We need the M6 x 1 screw (6g) that clamps an equipment ear to a rack rail, 5 million a year. Take the face under its head as the datum.

The head sits in a nylon cup washer. Its floor has a 6.2 mm bore and is 3 mm thick; the cup is 10.7 mm across at the floor, widens 3° a side, is 2.4 mm deep and has a 0.3 mm corner radius. The head may rise 5 mm.

The nut's far face lies up to 13.4 mm below the datum, and the tip may go no deeper than 18 mm. With its holder central in the rail's hole, the nut can sit 0.6 mm off line; it has a 6.6 mm countersink.

A PH3 driver turns it. At 2.5 mm depth the driver's wings need a slot 6.3 x 1.2 mm, its core tapers from 4.4 to 3.3 mm, and its point stays above 3.3 mm.

Load: 3 N m, 2.5 kN. Indoor air, some condensation; pennies count.

Five million a year at pennies each means cold heading, not turning: C10C wire, two blows, a rolled thread and zinc plating.

Rolling raises the thread from wire at its pitch diameter, so the plain neck is 5.3 mm. Full thread starts 2.6 mm down, inside the washer's 3 mm floor.

The length is 16 mm. Less the 0.5 mm tip chamfer, that leaves 15.5 mm, past the nut at 13.4 mm and short of 18 mm. The chamfer makes a 5 mm tip, which enters the 6.6 mm countersink up to 0.8 mm off line.

At 2.5 kN the 20.1 mm² thread section carries 124 MPa; class 4.8 proof is 310 MPa.

The head is 10.3 mm across, 0.2 mm clear of the cup all round, and 4 mm high. A 0.3 mm radius joins it to the neck and clears the bore. Its 0.6 mm lower edge clears the cup's corner.

The cross has upright wings, so a cone in its middle seats the driver.

The part in CadQuery (millimetres):

```python
"""Screw."""

import cadquery as cq

THREAD = 6
SCREW_L, NECK_L, RUN_OUT, TIP_CHAMFER = 16, 2.6, 1, 0.5     # the thread runs out over the last pitch of the neck
NECK_D = 5.3                    # the wire, and so the thread's pitch diameter: class 6g, also when plated
HEAD_D, HEAD_H, HEAD_SIDE, CROWN_D = 10.3, 4, 3, 5.8
CROWN_R, BROW_R, HEAD_EDGE_R, UNDER_HEAD_R = 3, 2, 0.6, 0.3
CROSS_D, CROSS_W, CROSS_DEPTH = 6.3, 1.2, 2.5       # for an ISO 8764 PH3 driver, whose wings fill the mouth at this depth
SEAT_D, SEAT_FOOT_D = 4.4, 3.3                      # the cone on which the driver's tapered flutes wedge
POINT_DEPTH = 3.3                                   # room under the driver's point


def head_outline():
    """Half the head in (r, z), from the neck round to the bottom of the recess."""
    corners = [
        ((NECK_D / 2, 0), UNDER_HEAD_R),
        ((HEAD_D / 2, 0), HEAD_EDGE_R),
        ((HEAD_D / 2, HEAD_SIDE), BROW_R),
        ((CROWN_D / 2, HEAD_H), CROWN_R),
    ]
    start = (0, RUN_OUT - NECK_L)
    outline = cq.Sketch().polygon(
        [start, (NECK_D / 2, RUN_OUT - NECK_L)]
        + [point for point, _ in corners]
        + [(SEAT_D / 2, HEAD_H), (SEAT_FOOT_D / 2, HEAD_H - CROSS_DEPTH), (0, HEAD_H - POINT_DEPTH), start]
    )
    for (r, z), radius in corners:
        outline = outline.reset().vertices(cq.selectors.NearestToPointSelector((r, z, 0))).fillet(radius)
    return outline.reset()


def cross_outline():
    """The recess's section: four wings."""
    return cq.Sketch().rect(CROSS_D, CROSS_W).rect(CROSS_W, CROSS_D).clean()


head = cq.Workplane("XZ").placeSketch(head_outline()).revolve(360, (0, 0, 0), (0, 1, 0))

shank = (
    cq.Workplane("XZ")
    .polyline([
        (0, RUN_OUT - NECK_L), (0, -SCREW_L), (THREAD / 2 - TIP_CHAMFER, -SCREW_L),
        (THREAD / 2, TIP_CHAMFER - SCREW_L), (THREAD / 2, -NECK_L), (NECK_D / 2, RUN_OUT - NECK_L),
    ])
    .close()
    .revolve(360, (0, 0, 0), (0, 1, 0))
)

# ISO 4757 H3 slopes the wings' ends; the header sinks a cross of one section, so the cone seats the driver
cross = cq.Workplane("XY", origin=(0, 0, HEAD_H)).placeSketch(cross_outline()).extrude(-CROSS_DEPTH)

screw = head.union(shank).cut(cross)

result = screw
```
